- The white eye of a toy quadcopter: it gives the craft its face and holds its camera.
- Datum: centre of the spherical seat in the body, radius 15.83 mm; y points back, z up. It is fitted from inside.
- Two bosses for 1.4 screws face down at (±16.8, 3.4, 4.5).
- Camera: an 8.5 square base with a barrel 8.0 in diameter and 3.4 long, looking level. The base's front is at y = -7.5, z = 1.1.
- Window: 15.4 in diameter, 1.0 thick at its rim, seated 9.8 from the centre on an axis raised 6 degrees.
- The deck is at z = -10.9. Two buttresses on it, at x = ±7.2, offer support on a plane 4.05 ahead of the centre, whose normal rises 23.8 degrees.
- A thumb pushes back with 30 N, 9.7 above the centre.
- Yearly need: 100,000. Two-part moulds only.

Thumb load decides the form. A ball of 15.8 mm radius fills the seat, which holds it forward and sideways. A push backward goes into the two screws, and low on the face also into the buttresses: the rim is cut 4.2 mm ahead of the centre, so it meets them after 0.15 mm. The ears' slots are open to the rear. They let the ball slide forward onto its seat before the screws are tightened, and their closed ends bear on the screws when the eye is pushed.

I mould it in white ABS with a 1 mm wall, hollow behind. The cavity leaves forward and the core backward, without slides. The wall of the window's seat is 1.0 mm deep and follows the axis raised 6 degrees, so if it were straight, its lower side would hook the cavity by 0.1 mm. It therefore flares by 7 degrees all round, from 15.46 mm in diameter at the seat's floor to 15.71 at its front edge, which leaves 1 degree of draft at the bottom. Glue fills the gap round the window, which is 0.15 mm wide at the front.

The flat face is 22 mm across and looks up 6 degrees with the window. Behind the window an iris cone carries 32 fine ridges, 0.2 mm high, which catch the light. The camera sits level in its own collar, bored 8.06 for glue, and two fingers keep its square base from turning.

CAD program (CadQuery, mm):

```python
"""Eye."""

import math
import cadquery as cq

SHELL = 0.9  # ABS mouldings
GLUE_PLAY = 0.06
DRAFT = 1.0
LEAD_IN = 0.3
SCREW_D = 1.4
DOME_R, DOME_Z = 24.3, 36.2
EYE_R, EYE_Y, EYE_Z, GAZE = 15.8, -12.0, 41.5, 6
EYE_TILT = math.degrees(math.atan2(EYE_Z - DOME_Z, -EYE_Y))
EYE_WALL, EYE_RIM, EYE_FLAT_Z = 1.0, 4.2, 30.8
FACE, FACE_STEP, FACE_RAMP, FACE_RINGS = 11.4, 0.2, 0.55, (9.7, 8.7)
IRIS_OUT, IRIS_IN, IRIS_TOP, IRIS_RIBS, IRIS_RIB_W, IRIS_RIB_H = 6.6, 4.3, 10.5, 32, 0.7, 0.2  # the fine rays behind the window
PUPIL_D = 15.4
PUPIL_SEAT = 9.8
PUPIL_EDGE = 10.8
EAR_X, EAR_Y, EAR_TOP = 16.8, -8.6, 46.0
EAR_OUTLINE = ((11.8, -8.5), (15.0, -2.7), (18.6, 2.5), (18.6, 5.1), (14.4, 5.1), (12.2, -1.0))
CAMERA_W = 8.5
BARREL_D = 8.0
CAMERA_Y = EYE_Y - 7.5
CAMERA_Z = EYE_Z + IRIS_TOP * math.sin(math.radians(GAZE))


def slope(length, angle=DRAFT):
    return length * math.tan(math.radians(angle))


def polar(r, angle):
    return r * math.cos(math.radians(angle)), r * math.sin(math.radians(angle))


def forward(angle):
    """A plane through the eye's centre that faces forward, tipped up by an angle."""
    c, s = polar(1, angle)
    return cq.Plane(origin=(0, 0, 0), xDir=(1, 0, 0), normal=(0, -c, s))


def turned(points):
    """A body of revolution from (radius, height) corners."""
    return cq.Workplane("XZ").polyline(points).close().revolve(360, (0, 0), (0, 1))


def eye_room():
    """The hollow of the eye, built about an axis z and then turned forward."""
    r = EYE_R - EYE_WALL
    crown, floor, rim = IRIS_TOP - EYE_WALL - 0.1, PUPIL_SEAT - EYE_WALL, PUPIL_D / 2 + EYE_WALL
    behind_face = turned([(0, crown), (IRIS_IN, crown), (IRIS_OUT, floor), (rim - 0.2, floor), (rim + 0.3, PUPIL_EDGE - 0.75), (EYE_R, FACE), (EYE_R, EYE_R), (0, EYE_R)])
    waist = polar(r, DRAFT)
    room = (
        cq.Workplane("XZ")
        .moveTo(0, -8)
        .lineTo(waist[0] + slope(8), -8)
        .lineTo(*waist)
        .threePointArc(polar(r, 45), (0, r))
        .close()
        .revolve(360, (0, 0), (0, 1))
        .cut(behind_face.rotate((0, 0, 0), (1, 0, 0), -GAZE))
    )
    return room.rotate((0, 0, 0), (1, 0, 0), 90)


def iris_ray():
    """A ridge that runs down the iris's cone and dies away at both ends."""
    def ridge(share, h):
        x = IRIS_IN + share * (IRIS_OUT - IRIS_IN)
        z = IRIS_TOP + share * (PUPIL_SEAT - IRIS_TOP)
        foot = z + h - 1.5 * IRIS_RIB_H
        return cq.Wire.makePolygon(
            [cq.Vector(x, -IRIS_RIB_W / 2, foot), cq.Vector(x, IRIS_RIB_W / 2, foot), cq.Vector(x, 0, z + h)], close=True
        )

    return cq.Solid.makeLoft([ridge(0.02, -0.05), ridge(0.15, IRIS_RIB_H), ridge(0.85, IRIS_RIB_H), ridge(0.98, -0.05)], True)


face_r = math.sqrt(EYE_R ** 2 - FACE ** 2)
seat = (PUPIL_D + GLUE_PLAY) / 2
seat_flare = slope(PUPIL_EDGE - PUPIL_SEAT, GAZE + DRAFT)  # the mould opens level, so the window's seat needs the gaze on top of its draft
steps = [p for k, r in enumerate(FACE_RINGS) for p in ((r + FACE_RAMP, FACE - k * FACE_STEP), (r, FACE - (k + 1) * FACE_STEP))]
ball = (
    cq.Workplane("XZ")
    .moveTo(0, -EYE_R)
    .threePointArc((EYE_R, 0), (face_r, FACE))
    .polyline(
        [*steps, (seat + FACE_RAMP, PUPIL_EDGE + FACE_STEP), (seat + seat_flare, PUPIL_EDGE), (seat, PUPIL_SEAT), (IRIS_OUT, PUPIL_SEAT),
         (IRIS_IN, IRIS_TOP), (0, IRIS_TOP)],
        includeCurrent=True,
    )
    .close()
    .revolve(360, (0, 0), (0, 1))
)
ray = iris_ray()
rays = cq.Workplane("XY").polarArray(0, 0, 360, IRIS_RIBS).eachpoint(lambda loc: ray.moved(loc))
in_front_of_rim = cq.Workplane(forward(EYE_TILT)).workplane(offset=EYE_RIM).rect(40, 40).extrude(20)
above_flat = cq.Workplane("XY").box(40, 40, 40, centered=(True, True, False)).translate((0, 0, EYE_FLAT_Z - EYE_Z))
eye = (
    ball.union(rays)
    .rotate((0, 0, 0), (1, 0, 0), 90 - GAZE)
    .cut(eye_room())
    .intersect(in_front_of_rim)
    .intersect(above_flat)
)

# Collar for the camera's barrel, and two fingers that keep its base square
cradle = (0, CAMERA_Y - EYE_Y, CAMERA_Z - EYE_Z)
collar = cq.Workplane("XZ", origin=cradle).circle(BARREL_D / 2 + SHELL).extrude(5, taper=-DRAFT)
flare = 2 * slope(6.5, 0.6)
for side in (-1, 1):
    finger = (
        cq.Workplane("XZ", origin=cradle)
        .workplane(offset=-1.5)
        .center(side * (CAMERA_W + SHELL + 0.1) / 2, 0)
        .rect(SHELL - 0.1, 3)
        .workplane(offset=6.5)
        .rect(SHELL - 0.1 + flare, 3 + flare)
        .loft(ruled=True)
    )
    collar = collar.union(finger)
collar = collar.cut(cq.Workplane(forward(GAZE)).workplane(offset=IRIS_TOP - 0.7).rect(40, 40).extrude(10))
grip = (BARREL_D + GLUE_PLAY) / 2
barrel = turned([(0, 0), (grip + LEAD_IN, 0), (grip, LEAD_IN), (grip, 2.6), (grip + 0.15, 6), (0, 6)])
eye = eye.union(collar).cut(barrel.rotate((0, 0, 0), (1, 0, 0), 90).translate(cradle))

# Two slotted ears for the screws
ear_y, ear_top = EAR_Y - EYE_Y, EAR_TOP - EYE_Z
thick, thin = slope(ear_y + 10, 0.6), slope(2, 0.6)
plate = (
    cq.Workplane("YZ")
    .polyline([(-10, ear_top + thick), (-10, ear_top - SHELL - thick), (ear_y + 2, ear_top - SHELL + thin), (ear_y + 2, ear_top - thin)])
    .close()
    .extrude(DOME_R, both=True)
)
slot = cq.Workplane("XY").center(EAR_X, ear_y + 1.5).slot2D(3 + SCREW_D + 0.1, SCREW_D + 0.1, 90).extrude(EYE_R)
ear = cq.Workplane("XY").polyline(EAR_OUTLINE).close().extrude(EYE_R).intersect(plate).cut(slot)
eye = eye.union(ear).union(ear.mirror("YZ"))

result = eye
```
